Third gear of a micro servo: it takes the drive from a fast pinion and turns the output wheel. At stall it delivers 48 mN·m net of friction. It runs loose on a 1.2 mm steel pin at up to 280 rpm.

From the underside of its wheel, z up: the driving pinion is nylon, 8 teeth, module 0.3, 20°, shift +0.5, 3.25 mm over the tips, z −0.25 to 2.15. The output wheel is acetal, 23 teeth, module 0.4, 25°, shift −0.3, 9.7 mm over the tips, z 2.25 to 6.15. Nominal centres are 6.0 mm for both, on the same neighbouring axis. Reductions are 4:1 and 3.3:1. Below, the gear can rest on another gear on the pin, whose top is at z −0.25. A 9.8 mm wheel on the neighbouring axis, 5.96 mm away, also tops out there. The cover's stop above is at z 6.25. Damp air. Two million a year.

Strength decides here. The 7-tooth pinion has a pitch radius of 1.4 mm, so at stall its teeth carry 48 / 1.4 = 34 N. I estimate a root stress of 50 to 60 MPa with one tooth carrying. Damp nylon yields near 45 and acetal near 65, so the gear is acetal, injection moulded, even though the output wheel is acetal too.

The pinion uses the output wheel's whole 3.9 mm face. A shift of +0.3 leaves 0.42 mm of rim over the 1.26 mm bore. The 32-tooth wheel carries less force and is 2.0 mm thick.

Underneath, a hub 1.8 mm across and 0.15 mm high sets the gear's level on the one below. It is that narrow because the neighbouring 9.8 mm wheel can float up beside it, and then passes 0.16 mm away. End play is 0.1 mm at each end. The gate lies in a 0.3 mm pocket under the wheel, so its stub clears what turns below.

The part in CadQuery (millimetres):

```python
"""Gear C."""

from math import acos, cos, degrees, pi, radians, sin, tan
import cadquery as cq

UPPER_SEAM = 16.0
LEAD_IN = 0.15
RUN = 0.06
END_PLAY = 0.1  # over each gear of a stack
WHEEL_GAP = 0.25
STAGES = [(0.2, 9, 47, 20, 0.8, -1.26, 0.04, 2.4, 9.38),
          (0.25, 10, 38, 20, 0.6, -0.6, 0.06, 3.22, 9.8),
          (0.3, 8, 32, 20, 0.5, -0.5, 0.04, 3.25, 9.84),
          (0.4, 7, 23, 25, 0.3, -0.3, 0.04, 3.76, 9.7)]
CENTRES = [5.5, 6.0, 6.0, 6.0]  # of each stage
ROOT_GAP = 0.25  # in modules
A_FACE, B_FACE, C_FACE, OUTPUT_FACE = 0.9, 1.0, 2.0, 3.9
A_Z = UPPER_SEAM + 0.2
B_Z = A_Z + A_FACE + WHEEL_GAP
C_Z = B_Z + B_FACE + WHEEL_GAP
OUTPUT_Z = C_Z + C_FACE + WHEEL_GAP
GEARS_TOP = OUTPUT_Z + OUTPUT_FACE
C_HUB_D, C_HUB = 1.8, WHEEL_GAP - END_PLAY  # under the wheel, down to END_PLAY above the next gear on the pin, and clear of the neighbouring wheel's tips
GATE_POCKET_R, GATE_POCKET_D, GATE_POCKET_DEPTH = 2.7, 1.8, 0.3  # under the wheel, so that the gate's vestige passes what lies below
PIN_D = 1.2


def polar(radius, angle):
    return radius * cos(radians(angle)), radius * sin(radians(angle))


def gear_outline(module, teeth, pressure_angle, shift, backlash, tip_r, root_r):
    """Involute teeth with round roots, one of them on +x."""
    angle, step = radians(pressure_angle), 360 / teeth
    base_r = module * teeth / 2 * cos(angle)
    foot_r = max(base_r, root_r + 0.3 * module)
    thickness = pi / 2 + 2 * shift * tan(angle) - backlash / module / 2
    flank = []
    for share in (0, 0.12, 0.35, 0.65, 1):
        radius = foot_r + share * (tip_r - foot_r)
        roll = acos(min(base_r / radius, 1))
        flank.append((radius, degrees(thickness / teeth + tan(angle) - angle - tan(roll) + roll)))
    outline = cq.Workplane("XY").moveTo(*polar(foot_r, -flank[0][1]))
    for k in range(teeth):
        middle = k * step
        rising = [polar(radius, middle - half) for radius, half in flank]
        falling = [polar(radius, middle + half) for radius, half in reversed(flank)]
        outline = (
            outline.spline(rising[1:], includeCurrent=True)
            .threePointArc(polar(tip_r, middle), falling[0])
            .spline(falling[1:], includeCurrent=True)
            .threePointArc(polar(root_r, middle + step / 2), polar(foot_r, middle + step - flank[0][1]))
        )
    return outline.close()


def pinion_outline(stage):
    module, teeth, _, angle, shift, _, backlash, pinion_d, wheel_d = STAGES[stage]
    return gear_outline(module, teeth, angle, shift, backlash, pinion_d / 2, CENTRES[stage] - wheel_d / 2 - ROOT_GAP * module)


def wheel_outline(stage):
    module, _, teeth, angle, _, shift, backlash, pinion_d, wheel_d = STAGES[stage]
    return gear_outline(module, teeth, angle, shift, backlash, wheel_d / 2, CENTRES[stage] - pinion_d / 2 - ROOT_GAP * module)


stage = 2
face = C_FACE
height = GEARS_TOP - C_Z
shaft_d = PIN_D
hub = C_HUB

wheel = wheel_outline(stage).extrude(face)
pinion = pinion_outline(stage + 1).extrude(height - face).translate((0, 0, face))
gate_pocket = cq.Solid.makeCone(GATE_POCKET_D / 2, GATE_POCKET_D / 2 - GATE_POCKET_DEPTH, GATE_POCKET_DEPTH,
                                pnt=cq.Vector(GATE_POCKET_R, 0, 0))

result = (
    wheel.union(pinion)
    .union(cq.Workplane("XY").circle(C_HUB_D / 2).extrude(-hub))
    .faces("<Z").workplane(origin=(0, 0, -hub))
    .cskHole(shaft_d + RUN, shaft_d + 2 * LEAD_IN, 82)
    .cut(cq.Workplane(obj=gate_pocket))
)
```
